Design the pin that joins lever and loop in a toggle latch. Each chamber door has two latches, so 200 pins a year are needed.

- The lever is 9.53 mm thick and has a 9 mm hole. The pin must turn in it freely and stay centred.
- The loop is a U of 4 mm rod. Its two threaded M4 legs are 26 mm apart, equally spaced about the lever, and pass through the pin at right angles to its axis.
- Each leg is clamped by an M4 nut on either side of the pin, 7 mm across flats. These nuts set the loop's length.
- The closed latch pulls with 400 N, shared by the legs.
- The lever swings 90 degrees, and the loop can then be swung aside by hand.
- Indoor use, handled often. Paint would wear off in the hole.

Half the pull, 200 N, acts on each leg, 13 mm from the middle. The pin runs at 8.95 mm in the lever's 9 mm hole. Clips just outside the lever's faces keep it centred, and in their grooves the core is only 6 mm. The moment is 200 x 8.13 = 1,630 N·mm, which gives 77 MPa. That is little for 17-4PH stainless, a hard steel that wears well and needs no paint.

Nuts can't seat on a round bar, so both ends have flats, 7 mm apart. The middle 16 mm stay round to turn in the lever and carry the grooves. The legs pass through 4.3 mm holes square to the flats. At 37 mm long, the pin leaves 3.3 mm of metal beyond each hole.

Turning gives the diameter and grooves, then the mill cuts flats and holes in line with each other.

The model, in CadQuery:

```python
"""Cross pin."""

import cadquery as cq

PLATE = 9.53
EDGE_BREAK = 0.4
PIN_PLAY = 0.05
CLIP = 0.7
CROSS_PIN_D, CROSS_PIN_LENGTH, CROSS_PIN_FLATS, CROSS_PIN_ROUND, CROSS_PIN_GROOVE = 9, 37, 7, 16, 6
CLIP_GROOVE, CLIP_SEAT = CLIP + 0.1, PLATE / 2 + 0.1  # DIN 6799 clips keep the pin centred in the lever
LOOP_HOLE = 4.3
LOOP_SPAN = 26

groove = (
    cq.Workplane("XY")
    .workplane(offset=CLIP_SEAT)
    .circle(CROSS_PIN_D)
    .circle(CROSS_PIN_GROOVE / 2)
    .extrude(CLIP_GROOVE)
)

# flats for the nuts
flats = (
    cq.Workplane("XY")
    .workplane(offset=CROSS_PIN_ROUND / 2)
    .rarray(1, CROSS_PIN_FLATS + CROSS_PIN_D, 1, 2)
    .rect(CROSS_PIN_D, CROSS_PIN_D)
    .extrude(CROSS_PIN_LENGTH)
)

loop_hole = (
    cq.Workplane("XZ")
    .center(0, LOOP_SPAN / 2)
    .circle(LOOP_HOLE / 2)
    .extrude(CROSS_PIN_D, both=True)
)

pin = (
    cq.Workplane("XY")
    .circle((CROSS_PIN_D - PIN_PLAY) / 2)
    .extrude(CROSS_PIN_LENGTH / 2)
    .faces(">Z")
    .edges()
    .chamfer(EDGE_BREAK)
    .cut(groove)
    .cut(flats)
    .cut(loop_hole)
    .mirror("XY", union=True)
)

result = pin
```
